Where the 6.4 mm power cable leaves the cover on top of a servo motor, this part seals the gap round it, on 10,000 motors a year. Taking the housing's top as datum, a gasket 1 mm thick lies on it, the cable's axis runs 5 mm above it, and the cover's roof comes down to 9.6 mm; the cover has a recess there, 11 mm wide and 4.6 mm long along the cable, with a slot 6.8 mm wide for the cable that is open at the bottom. The housing reaches 110 °C, the cover goes on from above with two screws, and the cable's end is free when the part is fitted.

At 110 °C nitrile would harden, so the grommet is silicone, pressed in a simple mould.

It is a plain block as wide as the recess, 11 mm, and covers the slot by 2.1 mm on each side. The room between gasket and roof is 8.6 mm high. The block is 9.5 mm, so closing the cover squeezes it by 0.9 mm, onto the gasket below, the roof above and the jacket in the middle. Along the cable it is 3.6 mm long, 1 mm less than the recess: silicone changes shape but keeps its volume, and a block 4.6 mm long would bring 350 mm³ into a recess that, with its draft, has only about 303 mm³ beside the cable. The other 47 mm³ would be forced out along the cable or hold up the front of the cover. At 3.6 mm the block has 274 mm³, which fills 90% of that room and leaves the rest for its growth in the heat.

The hole lies 4 mm above the foot, in line with the cable. It is 6 mm wide, 0.4 less than the jacket, and so grips before the cover is on. It needs no slit, which could leak, because the cable's end is free and the grommet can be pushed on from there.

CAD program (CadQuery, mm):

```python
"""Cable grommet. z runs along the cable and y points up; the origin lies on the cable's axis, 5 mm above the housing's top.

It is taller than its recess in the cover, so that the cover squeezes it onto the jacket, and shorter along the cable, so that the rubber has somewhere to go.
"""

import cadquery as cq

LEAD_IN = 0.5
COVER_H = 10.8
COVER_WALL = 2
CABLE_H = 4.2
GROMMET_W = 11
GROMMET_L = 4.6  # of the recess
GROMMET_ROOM = 1  # left free along the cable, for the rubber that the squeeze displaces
GROMMET_BORE = 6
GROMMET_SQUEEZE = 0.9
GASKET_T = 1
GASKET_FITTED = 0.8
CABLE_RISE = GASKET_FITTED + CABLE_H  # of its axis over the housing

low = CABLE_RISE - GASKET_T
grommet = (
    cq.Workplane("XY", origin=(0, -low, 0))
    .box(
        GROMMET_W,
        COVER_H - COVER_WALL - CABLE_H + low + GROMMET_SQUEEZE,
        GROMMET_L - GROMMET_ROOM,
        centered=(True, False, False),
    )
    .edges("|Z")
    .fillet(LEAD_IN)
    .faces(">Z")
    .workplane(origin=(0, 0, 0))
    .hole(GROMMET_BORE)
)

result = grommet
```
